This upright shaft joins a mower's nose caster to its chassis, and its upper end tells a sensor when the nose is lifted. All heights are in mm above the carrier plate's top face, on the shaft's axis.

- Carrier: a 4 thick plate with an 8.5 hole, held by an M8 x 16 screw and a 1.6 washer from below.
- Guide: a plastic bore of 12, from 10 to 44. The shaft turns in it, stands against its foot under load and may drop 10.
- Bellows: an 18.4 mouth hangs round the shaft from 2.5 to 5.
- Sensor: it reads an 8 x 4 magnet in the shaft's top. The cover under it begins at 62.5.
- Load: 86 N sideways, 42 below the datum, and with it 105 N upward, 24 off the axis toward the same side.
- Wet grass, with no lubricant.
- 4,000 pieces a year.

Wet grass calls for stainless steel, and 303 turns and taps cleanly. Every feature is concentric, so it is a lathe part from bar.

An 18 mm collar, 10 mm high, bears on the guide's foot and fills the bellows' mouth with 0.2 mm to spare. Above it the shaft is 11.76 mm, 0.24 mm under the bore, so dirt and swelling don't seize it.

The M8 thread is 13 mm deep for 10.4 mm of screw, and so reaches 3 mm above the collar. That is the weakest section: (86 × 52 + 105 × 24) N mm over 125 mm³ gives 56 MPa, low for 303.

A 9 mm groove at 54 mm takes a clip that lands on the guide after a 10 mm drop. The magnet sits in an 8.1 mm pocket in the top, which ends at 61 mm and clears the cover by 1.5 mm. The pocket's floor stays 1.85 mm above the groove.

The part in CadQuery (millimetres):

```python
"""Caster shaft."""

import cadquery as cq

RUNNING = 0.12
MAGNET_D = 8
MAGNET_H = 4
CARRIER_Z = 72
CARRIER_T = 4
SHAFT_THREAD = (13, 17)
CASTER_SHAFT = 12
COLLAR = (18, 10)
CASTER_DROP = 10
GUIDE_TOP = 120
SHAFT_TOP = 137

CLIP_Z = GUIDE_TOP + CASTER_DROP


def caster_shaft_profile():
    r, collar, top, clip = CASTER_SHAFT / 2 - RUNNING, COLLAR[0] / 2, SHAFT_TOP - CARRIER_Z - CARRIER_T, CLIP_Z - CARRIER_Z - CARRIER_T
    return [(r - 0.5, top), (r, top - 0.5), (r, clip + 1.15), (4.5, clip + 1.15), (4.5, clip), (r, clip), (r, COLLAR[1]), (collar - 0.5, COLLAR[1]), (collar, COLLAR[1] - 0.5), (collar, 0.5), (collar - 0.5, 0)]


profile = caster_shaft_profile()
shaft = (
    cq.Workplane("XZ")
    .polyline([(0, profile[0][1]), *profile, (0, 0)])
    .close()
    .revolve(360, (0, 0, 0), (0, 1, 0))
    .faces("<Z").workplane(origin=(0, 0, 0)).hole(8, SHAFT_THREAD[0])
    .faces("<Z").workplane(origin=(0, 0, 0)).hole(6.8, SHAFT_THREAD[1])
    .faces(">Z").workplane(origin=(0, 0, 0)).hole(MAGNET_D + 0.1, MAGNET_H)
)

result = shaft
```
